- The part of a meeting chair that the sitter leans on. No fastener may show in front.
- Origin: middle of its lower front edge, 505 mm above the floor. It leans back 10.3°. The chair must stay under 900 mm.
- Core inside: 1.9 mm steel sheet, from 30 to 287 mm up. Its rear face is flat for 50 mm in the middle, 11 mm behind the origin; the wings are rolled forward at 230 mm radius through 29°, with straight 44 mm tips.
- Two bosses stand 5 mm out from the sheet's front, at 60 and 170 mm up.
- A steel bar, 45 × 6.35 mm, comes from below and lies on the core's rear face up to 190 mm. Screws enter through it from behind.
- Leaned on with 375 N, and wiped with cleaner.
- Yearly need: 3,000.

Self-skinning polyurethane foam round the core hides the steel, feels soft and wipes clean without a cover. The core carries the load, so the foam only has to cover it.

The front is hollowed to a 345 mm radius, and the form is 302 mm high, which puts the top at about 800 mm. In the middle it is 22 mm thick. That leaves 9 mm of foam before the sheet and 4 mm over the bosses, and sinks the bar 4.6 mm below the rear face. Toward the upper sides it thins to about 12.5 mm over the core's tips, which leaves some 5 mm on each face of them. The lower edge is thicker and well rounded, with a narrow groove in its rim.

A channel in the rear, 0.5 mm wider than the bar on each side, leaves the core bare there, so bar and core meet steel to steel. Four dimples mark where the mould holds the wings. The rim has 1° of draft.

CAD program (FreeCAD, mm):

```python
"""Backrest."""

import FreeCAD as App
import Part
from FreeCAD import Vector
from math import radians, sqrt, tan

DRAFT = 2
BACK_R = 345
BACK_H, BACK_LOW_HALF, BACK_TOP_HALF, BACK_LOW_RISE, BACK_TOP_DROP, BACK_LOW_R, BACK_TOP_R = 302, 208, 195, 33, 11, 60, 82
BACK_ROWS = [(-30, 28, 42), (42, 25, 25), (114, 22, 12), (186, 22, 11), (258, 22, 11), (330, 16, 11)]  # z, thickness in the middle and at the side
BACK_EDGE_R, BACK_REAR_R, BACK_ROLL_R, BACK_ROLL_FADE, BACK_DRAFT = 2.5, 2, 12, 40, 1
GROOVE_AT, GROOVE_W, GROOVE_DEPTH, GROOVE_TOP = 13, 4, 3, 45  # in the lower rim
SHEET_T, SHEET_DEPTH, SHEET_FLAT, SHEET_R, SHEET_ANGLE, SHEET_TIP = 1.9, 11, 25, 230, 29, 44  # steel core
SHEET_LOW, SHEET_TOP, SHEET_CORNER_R = 30, 287, 80
SHEET_KEYS = [(96, 46, (75, 158, 241)), (150, 40, (96, 158, 220))]  # windows that the foam keys through: way round the wing, diameter, heights
STANDOFF_RUN, STANDOFF_Z, STANDOFF_D = 168, (127, 189), 7  # where the mould holds each wing; they leave dimples in the rear face
BOSS_D, BOSS_H = 14, 5
BAR_W = 45
BAR_TOP = 190
BAR_CORNER_R = 8
BAR_PLAY = 0.5
BACK_SCREW_Z = (60, 170)
REACH = 260  # half the size of a cutting body
SHEET_ARC = radians(SHEET_ANGLE) * (SHEET_R - SHEET_T / 2)
SHEET_HALF = SHEET_FLAT + SHEET_ARC + SHEET_TIP


def on_wing(run, z):
    """A place on the left wing's rear face, run from the core's middle as measured round the wing; it looks forward."""
    rolled = min(run - SHEET_FLAT, SHEET_ARC)
    turn = -SHEET_ANGLE * rolled / SHEET_ARC
    return App.Placement(
        Vector(SHEET_R - SHEET_DEPTH, SHEET_FLAT, z), App.Rotation(Vector(0, 0, 1), turn)
    ) * App.Placement(Vector(-SHEET_R, run - SHEET_FLAT - rolled, 0), App.Rotation(Vector(0, 1, 0), 90))


def make_back_core():
    """Flat in the middle, where it lies on the bar; two wings with straight tips are rolled forward, and reach into the backrest's rim."""
    runs = [SHEET_FLAT, SHEET_FLAT + SHEET_ARC / 2, SHEET_FLAT + SHEET_ARC, SHEET_FLAT + SHEET_ARC + 2 * SHEET_TIP]
    rear, front = [[on_wing(run, 0).multVec(Vector(0, 0, rise)) for run in runs] for rise in (0, SHEET_T)]
    rear_middle = Vector(-SHEET_DEPTH, 0, 0)
    front_middle = Vector(SHEET_T - SHEET_DEPTH, 0, 0)
    profile = Part.Wire([
        Part.makeLine(rear_middle, rear[0]),
        Part.Arc(rear[0], rear[1], rear[2]).toShape(),
        Part.makeLine(rear[2], rear[3]),
        Part.makeLine(rear[3], front[3]),
        Part.makeLine(front[3], front[2]),
        Part.Arc(front[2], front[1], front[0]).toShape(),
        Part.makeLine(front[0], front_middle),
        Part.makeLine(front_middle, rear_middle),
    ])
    core = Part.Face(profile).extrude(Vector(0, 0, BACK_H))

    height = SHEET_TOP - SHEET_LOW
    blank = Part.makeBox(height, 2 * REACH, 2 * REACH, Vector(-height / 2, -2 * REACH, -REACH))
    blank = blank.makeFillet(SHEET_CORNER_R, [edge for edge in blank.Edges if edge.BoundBox.ZLength > 1])
    blank.Placement = on_wing(SHEET_HALF, (SHEET_LOW + SHEET_TOP) / 2)
    core = core.common(blank)

    for run, d, heights in SHEET_KEYS:
        for z in heights:
            window = Part.makeCylinder(d / 2, 6 * SHEET_T, Vector(0, 0, -3 * SHEET_T))
            window.Placement = on_wing(run, z)
            core = core.cut(window)
    return core.fuse(core.mirror(Vector(0, 0, 0), Vector(0, 1, 0))).removeSplitter()


def back_pins():
    """The mould's lid has four stand-offs.
    A screw through each draws the wing onto it, whether that was rolled too flat or too tight, and ends flush with the steel."""
    slope = tan(radians(SHEET_ANGLE + DRAFT))
    wide = STANDOFF_D / 2 + SHEET_DEPTH * slope
    sunk = SHEET_T / 2  # each cone starts within the steel's thickness
    narrow = STANDOFF_D / 2 - sunk * slope
    pins = []
    for z in STANDOFF_Z:
        place = on_wing(STANDOFF_RUN, z)
        tip = place.multVec(Vector(0, 0, sunk))
        back = place.Rotation.multVec(Vector(0, 0, -1))
        for side in (1, -1):
            pins.append(
                Part.makeCone(
                    narrow,
                    wide,
                    SHEET_DEPTH + sunk,
                    Vector(tip.x, side * tip.y, tip.z),
                    Vector(back.x, side * back.y, back.z),
                )
            )
    return Part.makeCompound(pins)


def back_insert():
    """The core with its bosses, which the mould's screws keep free of foam."""
    bosses = [
        Part.makeCylinder(BOSS_D / 2, BOSS_H, Vector(SHEET_T - SHEET_DEPTH, 0, z), Vector(1, 0, 0))
        for z in BACK_SCREW_Z
    ]
    return make_back_core().fuse(bosses).removeSplitter()


def back_outline(grow=0, flare=0):
    """The backrest seen from the front; flare widens it toward the top."""
    x = -BACK_ROWS[0][2]
    low_y, low_z = BACK_LOW_HALF + grow, BACK_LOW_RISE - grow
    top_y, top_z = BACK_TOP_HALF + grow + flare, BACK_H - BACK_TOP_DROP + grow + flare
    low_right, low_left = Vector(x, -low_y, low_z), Vector(x, low_y, low_z)
    top_right, top_left = Vector(x, -top_y, top_z), Vector(x, top_y, top_z)
    outline = Part.Wire([
        Part.Arc(low_right, Vector(x, 0, -grow), low_left).toShape(),
        Part.makeLine(low_left, top_left),
        Part.Arc(top_left, Vector(x, 0, top_z + BACK_TOP_DROP), top_right).toShape(),
        Part.makeLine(top_right, low_right),
    ])

    # Round the corners on a straight block, then take its rear face
    block = Part.Face(outline).extrude(Vector(REACH, 0, 0))
    for radius, z in ((BACK_TOP_R + grow, top_z), (BACK_LOW_R + grow, low_z)):
        corners = [
            edge for edge in block.Edges if edge.BoundBox.XLength > 1 and abs(edge.CenterOfMass.z - z) < 0.01
        ]
        block = block.makeFillet(radius, corners)
    return min(block.Faces, key=lambda face: face.CenterOfMass.x).OuterWire


def back_block(grow=0, flare=0):
    """The outline drawn forward, with draft."""
    rear = back_outline(grow, flare)
    front = rear.makeOffset2D(-REACH * tan(radians(BACK_DRAFT))).Wires[0].translated(Vector(REACH, 0, 0))
    return Part.makeLoft([rear, front], True)


def before_back():
    """All that lies before the backrest's front face."""
    return Part.makeCylinder(BACK_R, 2 * BACK_H, Vector(BACK_R, 0, -BACK_H / 2))


def behind_back():
    """All that lies behind the backrest's rear face."""
    rows = []
    for z, middle, side in BACK_ROWS:
        sag = BACK_R - sqrt(BACK_R**2 - BACK_LOW_HALF**2) - side + middle
        radius = (BACK_LOW_HALF**2 + sag**2) / (2 * sag)
        tip = -middle + radius - sqrt(radius**2 - REACH**2)
        right, left = Vector(tip, -REACH, z), Vector(tip, REACH, z)
        rear_left, rear_right = Vector(-REACH, REACH, z), Vector(-REACH, -REACH, z)
        row = Part.Wire([
            Part.Arc(right, Vector(-middle, 0, z), left).toShape(),
            Part.makeLine(left, rear_left),
            Part.makeLine(rear_left, rear_right),
            Part.makeLine(rear_right, right),
        ])
        rows.append(row)
    return Part.makeLoft(rows, True, False, False, 8)


def back_body():
    """The backrest's outer form: hollow in front, thin at the top, thick, grooved and well rounded at the lower edge."""
    groove_base = Vector(BACK_R, 0, GROOVE_TOP - BACK_H)
    groove = (
        Part.makeCylinder(BACK_R + GROOVE_AT + GROOVE_W, BACK_H, groove_base)
        .cut(Part.makeCylinder(BACK_R + GROOVE_AT, BACK_H, groove_base))
        .cut(back_block(-GROOVE_DEPTH))
    )
    back = back_block(1, BACK_ROLL_FADE).cut(before_back())
    rim = [edge for face in back.Faces if isinstance(face.Surface, Part.Cylinder) for edge in face.Edges]
    back = back.makeFillet(BACK_ROLL_R, rim)

    # The front rim: where the sides, which start at the outline's plane, end
    halfway = -BACK_ROWS[0][2] / 2
    back = back.common(back_block())
    sides = [face for face in back.Faces if any(vertex.X < halfway for vertex in face.Vertexes)]
    rim = [edge for face in sides for edge in face.Edges if all(vertex.X > halfway for vertex in edge.Vertexes)]
    back = back.makeFillet(BACK_EDGE_R, rim)

    back = back.cut(behind_back())
    behind = Vector(-REACH, 0, BACK_H / 2)
    rear = min(back.Faces, key=lambda face: face.CenterOfMass.distanceToPoint(behind))
    back = back.makeFillet(BACK_REAR_R, rear.Edges)
    return back.cut(groove)


def bar_channel():
    # The bar lies sunk in the backrest's rear face
    depth = 2 * SHEET_DEPTH
    y = BAR_W / 2 + BAR_PLAY - BAR_CORNER_R
    z = BAR_TOP + BAR_PLAY - BAR_CORNER_R
    corner_centres = Part.makePolygon([
        Vector(-SHEET_DEPTH, -y, -z),
        Vector(-SHEET_DEPTH, y, -z),
        Vector(-SHEET_DEPTH, y, z),
        Vector(-SHEET_DEPTH, -y, z),
        Vector(-SHEET_DEPTH, -y, -z),
    ])
    floor, mouth = [
        corner_centres.makeOffset2D(BAR_CORNER_R + grow).Wires[0] for grow in (0, depth * tan(radians(DRAFT)))
    ]
    return Part.makeLoft([floor, mouth.translated(Vector(-depth, 0, 0))], True)


backrest = back_body().cut(bar_channel()).cut(back_insert()).cut(back_pins())

result = backrest
Part.show(result)
```
